- Trim that should look like bright metal, on the right-hand side of each boot of a toy robot. A left-hand piece meets it on top of the foot.
- Datum: the boot's middle plane; y rearward from the leg's axis, z from the floor.
- Foot under it: a curved side, 27 mm from the middle at y -12 and 30 mm at y 22 to 42, with a 2 mm wall.
- Holes in that wall, 2.7 mm, running sideways: (y -9, z 26) and (y 14, z 15).
- A round ankle boss of 12.3 mm radius stands at y 32, z 29; keep clear of it.
- A round tongue of 15 mm radius about y -1, z 37 reaches 7 mm to each side of the middle, and the shin, from y -8 rearward, up to 22 mm. Keep clear of both where they rise out of the foot.
- The other boot passes in stride. Its space begins 32 mm from this boot's middle.
- Knocks against furniture; no steady load.
- 200,000 a year.

Room decides the thickness. Where the foot is 30 mm wide to a side, only 2 mm remain before the other boot's space. A 1.3 mm shell over a 0.1 mm glue gap ends at 31.4 mm and leaves 0.6 mm.

It is injection moulded in ABS and sprayed silver. As a separate piece it can be painted all over, without masking the boot. The inside follows the foot's curve, and the edge passes 14.2 mm from the ankle boss's centre, 1.9 mm clear of the boss; the program's 13 mm cut there takes nothing off. Toward the toe the shell climbs over the foot to the middle plane, where its partner meets it. A ridge 0.8 mm higher runs over the instep, where the foot is narrower.

Two 2.6 mm pegs, 2.4 mm deep, place the piece for gluing. They point sideways, along the mould's opening.

The part in FreeCAD (millimetres):

```python
"""Instep right."""

import math
import FreeCAD as App
import Part
from FreeCAD import Vector

PANEL = 1.3
DRAFT = 1.5
GAP = 0.1
FAR = 45
PEG_D, PEG_L = 2.6, 2.4
FOOT = (0.2, (0.1, 0.62, 0.85, 0.45), (
    (-42.5, 7.5, 20, 8, 0.2, 0.4, 0.6, 0.45), (-41.5, 3, 27, 15.5, 0.15, 0.45, 0.7, 0.45),
    (-35, 2, 33, 21, 0.1, 0.5, 0.8, 0.45), (-25, 2, 36, 24, 0.1, 0.55, 0.85, 0.45),
    (-12, 2, 39, 27), (2, 2, 41, 29, 0.1, 0.74, 0.85, 0.35), (22, 2, 35, 30, 0.1, 0.76, 0.85, 0.35), (42, 2, 28, 30, 0.1, 0.7, 0.85, 0.45),
    (55, 2, 23, 27), (57, 3, 15, 19, 0.15, 0.5, 0.8, 0.5)))
ANKLE = (32, 29)
ANKLE_R = 11
INSTEP = [(-28, 42), (-26, 31), (-21, 24), (-12, 19), (-7, 18), (5, 8), (46, 7), (53, 10), (51, 17), (44, 17),
          (39, 14.5), (28, 15), (20, 17.5), (11, 21), (2, 27), (-4, 34), (-17, 36), (-17, 44)]
INSTEP_RIDGE = [(-30, 44), (-27, 33), (-14, 32), (-3, 24), (6, 22), (12, 26), (-4, 37), (-15, 44)]
INSTEP_PEGS = [(-9, 26), (14, 15)]


def eased(rows, count):
    """Rows at even steps along the smooth line that the given rows steer."""
    for _ in range(4):
        cuts = [[u + f * (v - u) for u, v in zip(a, b)] for a, b in zip(rows, rows[1:]) for f in (0.25, 0.75)]
        rows = [rows[0], *cuts[1:-1], rows[-1]]
    run = [0]
    for a, b in zip(rows, rows[1:]):
        run.append(run[-1] + math.dist(a[:4], b[:4]))
    out = []
    for s in (run[-1] * i / (count - 1) for i in range(count)):
        k = max(k for k in range(len(rows) - 1) if run[k] <= s)
        out.append([u + (s - run[k]) / (run[k + 1] - run[k]) * (v - u) for u, v in zip(rows[k], rows[k + 1])])
    return out


def edge_at(fine, column, way, at, grow):
    """One edge of the outline at a place, moved out by grow square to itself."""
    reach = []
    for a, b in zip(fine, fine[1:]):
        slope = (b[column] - a[column]) / (b[0] - a[0])
        foot = min(max(at + grow * way * slope / math.hypot(1, slope), a[0]), b[0])
        if abs(foot - at) <= abs(grow) + 1e-9:
            reach.append(way * (a[column] + slope * (foot - a[0])) + math.copysign(math.sqrt(max(grow ** 2 - (foot - at) ** 2, 0)), grow))
    return way * (max(reach) if grow > 0 else min(reach))


def skin(form, grow=0.0, past=False):
    """One side of a sculpted body, grown or shrunk by grow. It stands on its parting plane; a room, or with past, it runs 1 beyond."""
    soft, bevels, rows = form
    rows = [(*row, *bevels)[:8] for row in rows]
    fine, lean, wires = eased(rows, 120), math.tan(math.radians(DRAFT)), []
    first, last = rows[0][0] - min(grow, 0), rows[-1][0] + min(grow, 0)
    for at, *sizes, c0, c1, s0, s1 in eased(rows, 3 * len(rows) - 3):
        share = (at - rows[0][0]) / (rows[-1][0] - rows[0][0])
        at = first + share * (last - first)
        u0, u1, h = (edge_at(fine, column, way, at, grow) for column, way in ((1, -1), (2, 1), (3, 1)))
        runs, feet = [], []
        for c, s, moved in ((c0, s0, sizes[0] - u0), (c1, s1, u1 - sizes[1])):
            run, rise = c * (sizes[1] - sizes[0]), (1 - s) * sizes[2]
            half = math.atan2(rise, run) / 2
            runs.append(max(run + moved * (1 - math.tan(half)), 0.3))
            feet.append(min(max(h - rise - (h - sizes[2]) * (1 - math.tan(math.pi / 4 - half)), 0.15 * h), h - 0.3))
        fit = min(1, 0.92 * (u1 - u0) / sum(runs))
        corners = [(u0 - lean, -1), (u0 + lean * feet[0], feet[0]), (u0 + fit * runs[0], h),
                   (u1 - fit * runs[1], h), (u1 - lean * feet[1], feet[1]), (u1 + lean, -1)]
        poles = [(a[0] + f * (b[0] - a[0]), a[1] + f * (b[1] - a[1])) for a, b in zip(corners, corners[1:]) for f in (soft, 1 - soft)]
        poles = [Vector(w, at + lean * (1 - 2 * share) * w, u) for u, w in (corners[0], *poles[1:-1], corners[-1])]
        curve = Part.BSplineCurve()
        curve.buildFromPolesMultsKnots(poles, [3, 1, 1, 1, 1, 1, 1, 1, 3], [float(k) for k in range(9)], False, 2)
        wires.append(Part.Wire([curve.toShape(), Part.LineSegment(poles[-1], poles[0]).toShape()]))
    body = Part.makeLoft(wires, True, False, False, 8)
    if past or grow < 0:
        return body
    return body.common(Part.makeBox(FAR, 200, 200, Vector(0, -100, -100)))


def rod(at, d, start, end):
    """A round boss or core pin along x, d across."""
    return Part.makeCylinder(d / 2, end - start, Vector(start, *at), Vector(1, 0, 0))


def prism(start, end, points):
    """An outline of (y, z) points extruded along x."""
    wire = Part.makePolygon([Vector(start, y, z) for y, z in points + points[:1]])
    return Part.Face(wire).extrude(Vector(end - start, 0, 0))


def pegs(form, spots):
    """Pegs under a panel, which reach through the wall that it lies on."""
    body, room = skin(form, GAP + PANEL / 2), skin(form, -PEG_L)
    return [rod(at, PEG_D, 0, FAR).common(body).cut(room) for at in spots]


def make_instep_left():
    instep = skin(FOOT, GAP + PANEL)
    ridge = skin(FOOT, GAP + PANEL + 0.8).common(prism(-2, FAR, INSTEP_RIDGE))
    instep = instep.fuse(ridge).removeSplitter()
    instep = instep.common(prism(-2, FAR, INSTEP).cut(rod(ANKLE, 2 * ANKLE_R + 4, -3, FAR)))
    instep = instep.cut(skin(FOOT, GAP, True))
    return instep.fuse(pegs(FOOT, INSTEP_PEGS)).removeSplitter()


piece = make_instep_left()

result = piece.mirror(Vector(0, 0, 0), Vector(1, 0, 0))
Part.show(result)
```
